Each of the six all-round cameras looks out through a round port in the robot's head. Please design the clear pane.

It sits in a pocket 29.4 mm in diameter and 4.5 mm deep, on a ledge round a 22.3 mm hole. The pocket flares open in front. A wide-angle lens, 20 mm across, stands behind the hole. The pane must keep out rain and hose jets, and stay clear in sunlight from -10 to 40 °C. It carries nothing but a pressed fingertip. 600 a year.

This is a plain disc, so the choices are material, thickness and fit. Acrylic stays clear in sunlight, and a laser cuts it from sheet with a smooth edge that needs no further work.

At 28.5 mm in diameter, the disc has 0.45 mm all round in its pocket. That leaves room for a ring of glue, and far more than the 0.1 mm or so by which the acrylic grows over 50 °C. It lies on the ledge with a 3.1 mm land, which the glue seals.

The thickness is 2 mm: stiff over a 22.3 mm hole, yet thin enough to sit 2.5 mm below the pocket's mouth, safe from scratches. Both faces are alike, so it cannot go in the wrong way round.

The model, in build123d:

```python
"""Porthole."""

from build123d import *

Z = Vector(0, 0, 1)
PANE_T = 2
PORTHOLE_D = 28.5


def bosses(points, way, d, length, mode=Mode.ADD):
    """A cylinder from each point along way."""
    with Locations(*[facing(p, way) for p in points]):
        Cylinder(d / 2, length, align=(Align.CENTER, Align.CENTER, Align.MIN), mode=mode)


def facing(at, way, x=None):
    """The place at a point, with its z along way."""
    return Location(Plane(at, x_dir=x, z_dir=way))


with BuildPart() as pane:
    bosses([(0, 0, 0)], Z, PORTHOLE_D, PANE_T)

result = pane.part
```
